A robot's wrist block swings ±30 deg between two ears, on one short pin at each side. Design the pin; both sides use the same, 800 a year.

Measured outward from the wrist's centre: the aluminium block has a 6 mm reamed hole whose mouth, with a 0.3 mm chamfer, is at 29.4 mm, in a flat 9.4 mm across, and a motor case blocks the hole 4.9 mm down. The ear's inner face is at 30.4 mm. In the ear is a greased bronze bush, 8 mm bore with a 0.15 mm chamfer toward the block, from 30.5 to 33.2 mm, with a closed or narrowed floor behind it.

At the motor's peak each pin is pushed sideways with about 250 N. The pin must also keep the block from rubbing on the ears, and it can't be reached once the arm is closed.

Only 2.7 mm of bush is available, so the journal has to be as hard and smooth as it can be. I turn the pin from 16MnCr5, case-harden it, and grind journal and shank afterwards. The journal is 7.97 mm in the 8 mm bush and 2.6 mm long, so it doesn't touch the floor. With the edges taken off, the bush sees about 250 / (8 × 2.05) = 15 MPa.

The shank is pressed in with 0.03 mm of interference, since nobody can tighten it later. It is 4.5 mm long and stops short of the motor case. Bending at its mouth stays under 30 MPa.

Between the two is a collar, 9.4 mm across and 1 mm thick. It seats on the block's flat and runs against the bush with 0.1 mm of play, which keeps the block off the ears. A little metal, 0.15 mm, is left in both corners.

CAD program (CadQuery, mm):

```python
"""Trunnion."""

import cadquery as cq

FIRM = 0.03  # interference, on the diameter, of a ground shank that stands out of its hole under load
LEAD, ROOT = 0.3, 0.15  # lead-in chamfer, and what is left in the corner of a hardened shoulder
SLEEVE_EAR = 30.4
BLOCK_D, BLOCK_TRUNNION, BLOCK_COLLAR = 60, 6, 9.4
EAR_BUSH_BORE, EAR_BUSH_WIDTH = 8, 2.7  # greased bronze
LINK_RUNNING = 0.03

journal = (EAR_BUSH_BORE - LINK_RUNNING) / 2
length = EAR_BUSH_WIDTH - 0.1
collar = SLEEVE_EAR - BLOCK_D / 2 + 0.6
shank = (BLOCK_TRUNNION + FIRM) / 2
shank_length = 4.5
end = collar + shank_length


def trunnion_section():
    """From the collar's face, which bears on the bush."""
    return [
        (0, length),
        (journal - LEAD, length),
        (journal, length - LEAD),
        (journal, ROOT),
        (journal + ROOT, 0),
        (BLOCK_COLLAR / 2, 0),
        (BLOCK_COLLAR / 2, -collar),
        (shank + ROOT, -collar),
        (shank, -collar - ROOT),
        (shank, -end + LEAD),
        (shank - LEAD, -end),
        (0, -end),
    ]


result = (
    cq.Workplane("XZ")
    .polyline(trunnion_section())
    .close()
    .revolve(360, (0, 0, 0), (0, 1, 0))
)
```
